Technicians hold this pocket instrument in one hand, often with dusty fingers. Each side of its case has a shallow bite, to be filled by a non-slip side piece.

Datum: foot centre of the case, x outward, y up, z from the joint between the two case halves. Millimetres.

- Bite surface, nominal x at y: 28.5 at 18, 24.9 at 24.6, 22 at 41, 21.8 at 50, 22.9 at 64, 24.9 at 74, 27.7 at 83.
- The case is 28 thick. From each face to the joint its bite surface leans outward by 1°.
- Case wall 2 thick, with three openings 7.2 along y and 2 along z, centred on the joint at y 28, 52 and 76. The halves close round whatever stands in them.
- Width over both sides: 53 to 56 at the fingers, no more than 62 elsewhere.
- It must not pull off by hand, and no tool or glue is wanted at assembly.
- Two per instrument, 60,000 a year; one shape for left and right.

Because the case closes round three openings, the grip can hold itself. Three tabs with 7 mm necks pass through the wall, and their 10 mm heads lie behind it, catching 1.4 mm on each side.

The shape is symmetrical about the joint, so one moulding turned round serves both sides. It is ABS, drawn sideways; the slots behind the heads need one slide.

The leaning case wall comes out by 14 x tan 1° = 0.24 mm at the joint. The grip's inner face therefore stands 0.25 mm off the nominal surface, and the halves can slide in between the grips.

The outside dips to 27.1 mm from the centre, which gives 54 mm across the fingers before the pips. Rows of round pips, 0.25 mm high, give the hold.

The thick middle is cored from the hidden side, leaving a nominal 2.2 mm skin and a 2.4 mm spine. The edge ends in a narrow land, not a feather, so that it fills in moulding.

The part in FreeCAD (millimetres):

```python
"""Grip."""

import math
import FreeCAD as App
import Part
from FreeCAD import Vector

FACE = 14  # half the thickness
WALL = 2
DRAFT = 1
RIB_DRAFT = 0.6
PLAY = 0.15
WAIST = [(32, 13.8), (28.5, 18), (24.9, 24.6), (22.9, 32.3), (22, 41), (21.8, 50), (22.1, 57), (22.9, 64.2), (24.9, 74.3), (27.7, 82.7), (32.5, 95)]
GRIP = [(29.4, 16, 21, 16, 9.5), (27.9, 23.3, 21.9, 23.3, 9.5), (27.1, 29, 22.1, 29, 10), (27.6, 34.8, 22.3, 34.8, 10), (28.7, 40.6, 22.6, 40.6, 10.5),
        (29.5, 48, 22.8, 48, 10.5), (29.7, 59, 23, 59, 10.5), (29.8, 70, 23.6, 70, 10), (30.3, 80, 24.8, 80, 9.5), (30.6, 92, 25.1, 92, 9.5)]
GRIP_WALL, GRIP_HOLLOW, GRIP_SPINE, GRIP_SEAM = 2.2, (26, 79), 2.4, 0.25  # the seam lets the drafted shells slide in between the grips
GRIP_TABS, TAB_NECK, TAB_THICK, TAB_HEAD = (28, 52, 76), 7, 2, (10, 1.5)
GRIP_EDGE = [(19.3, 0), (21, 5), (26, 9.6), (35, 13), (50, 14.6), (65, 13.7), (78, 11.4), (84, 7.5), (87.2, 0)]
KNURL_ROWS, KNURL_COLUMNS, PIP_R, PIP_HIGH = 60, 11, 0.55, 0.25


def inset(points, steps):
    """An anticlockwise ring of points, each moved inward by its step."""
    ring = [Vector(p[0], p[1], 0) for p in points]
    ways = [((p - a).normalize(), (b - p).normalize()) for a, p, b in zip(ring[-1:] + ring, ring, ring[1:] + ring)]
    return [p + Vector(-u.y - v.y, u.x + v.x, 0) * (step / (1 + u.dot(v))) for p, (u, v), step in zip(ring, ways, steps)]


def loop(points, corners, z=0):
    """A closed outline through the points, smooth between its corners."""
    ring = [p + Vector(0, 0, z) for p in [*points, points[0]]]
    edges = []
    for a, b in zip(corners, [*corners[1:], len(points)]):
        if b - a > 1:
            curve = Part.BSplineCurve()
            curve.interpolate(ring[a:b + 1])
        else:
            curve = Part.LineSegment(ring[a], ring[b])
        edges.append(curve.toShape())
    return Part.Wire(edges)


def whole(rows, corners):
    """Rows and corners of the right half, continued round the left."""
    rows = rows + [(-a, b, -c, d, knee) for a, b, c, d, knee in rows[::-1] if a]
    return rows, sorted({*corners, *(len(rows) - 1 - k for k in corners)})


def hull(rows, corners, wall=0):
    """The front half of a body, bevelled from its rim to its flat face; with a wall, the room inside, which starts below the rim."""
    rows, corners = whole(rows, corners)
    rim, edge = inset(rows, [wall] * len(rows)), inset([r[2:] for r in rows], [0.4 * wall] * len(rows))
    bevels = []
    for a, b, r in zip(rim, edge, rows):
        bevel = Part.BezierCurve()
        bevel.setPoles([
            a - Vector(0, 0, wall),
            a + (b - a) * 0.1 + Vector(0, 0, r[4] - 0.9 * wall),
            b + Vector(0, 0, FACE - wall),
        ])
        bevels.append(bevel)
    sections = [loop([bevel.value(k / 4) for bevel in bevels], corners) for k in range(5)]
    return Part.makeLoft(sections, True, False, False, 8)


def waist(wall=0):
    """The bite for the right grip out of a front half; a wall makes it that much deeper."""
    ring = inset([(45, WAIST[0][1]), (45, WAIST[-1][1]), *WAIST[::-1]], [0, 0] + [-wall] * len(WAIST))
    return Part.makeLoft([loop(ring, (0, 1, 2, len(ring) - 1), z) for z in (-3, 3 * FACE)], True)


def waist_x(y):
    (a, b), (c, d) = next(pair for pair in zip(WAIST, WAIST[1:]) if pair[1][1] > y)
    return a + (c - a) * (y - b) / (d - b)


def tab_lanes(wide):
    return Part.makeCompound([Part.makeBox(10, wide, 2 * TAB_THICK, Vector(18, y - wide / 2, -TAB_THICK)) for y in GRIP_TABS])


def tab_slots():
    """The gaps behind the tabs' heads, in which the shells' wall stands."""
    return tab_lanes(TAB_HEAD[0]).common(waist(WALL - PLAY)).cut(tab_lanes(TAB_NECK))


def grip_body(wall=0):
    return hull(GRIP, (0, len(GRIP) - 1), wall)


def knurl():
    """Round pips in rows and columns over the grip's outer face."""
    skin = max(grip_body().Faces, key=lambda face: face.CenterOfMass.x)
    u0, u1, v0, v1 = skin.ParameterRange
    pips = []
    for row in range(KNURL_ROWS):
        for column in range(KNURL_COLUMNS):
            u = u0 + (u1 - u0) * (row + 0.5) / KNURL_ROWS
            v = v0 + (v1 - v0) * (column + 0.5) / KNURL_COLUMNS
            normal, at = skin.normalAt(u, v), skin.valueAt(u, v)
            if at.x > waist_x(at.y) + 1.5:
                # the sphere's seam and poles lie below the skin
                pip = Part.makeSphere(PIP_R)
                turn = App.Rotation(normal * -1, Vector(), Vector(0, 1, 0), "XZY")
                pip.Placement = App.Placement(at + normal * (PIP_HIGH - PIP_R), turn)
                pips.append(pip)
    return pips


def make_grip():
    # cored out beside a spine
    lean = math.tan(math.radians(2 * DRAFT))
    spine = [(x, GRIP_SPINE / 2 + (x - min(WAIST)[0]) * lean) for x in (10, 40)]
    section = [Vector(x, GRIP_HOLLOW[0], z) for x, z in [*spine, (40, 20), (10, 20), spine[0]]]
    hollow = (
        Part.Face(Part.makePolygon(section))
        .extrude(Vector(0, GRIP_HOLLOW[1] - GRIP_HOLLOW[0], 0))
        .common(grip_body(GRIP_WALL))
    )

    # their heads lie behind the shells' wall
    tabs = []
    w, t = TAB_HEAD[0] / 2, TAB_THICK / 2
    taper = 8 * math.tan(math.radians(RIB_DRAFT))
    for y in GRIP_TABS:
        tab = Part.makeWedge(-w, 0, -t, -t + taper, -w + taper, w, 8, t, t - taper, w - taper)
        tab.Placement = App.Placement(Vector(waist_x(y) + WALL, y, 0), App.Rotation(Vector(0, 0, 1), 90))
        tabs.append(tab)
    tabs = Part.makeCompound(tabs).common(waist(WALL + TAB_HEAD[1])).cut(tab_slots())

    edge = Part.BSplineCurve()
    edge.interpolate(
        [Vector(0, y, z) for y, z in [*GRIP_EDGE, *[(y, -z) for y, z in GRIP_EDGE[-2:0:-1]]]],
        PeriodicFlag=True,
    )
    outline = Part.Face(Part.Wire([edge.toShape()])).extrude(Vector(40, 0, 0))

    half = (
        grip_body()
        .common(waist(-GRIP_SEAM))
        .common(outline)
        .cut(hollow)
        .multiFuse(knurl())
    )
    return half.fuse(half.mirror(Vector(0, 0, 0), Vector(0, 0, 1))).fuse(tabs)


result = make_grip()
Part.show(result)
```
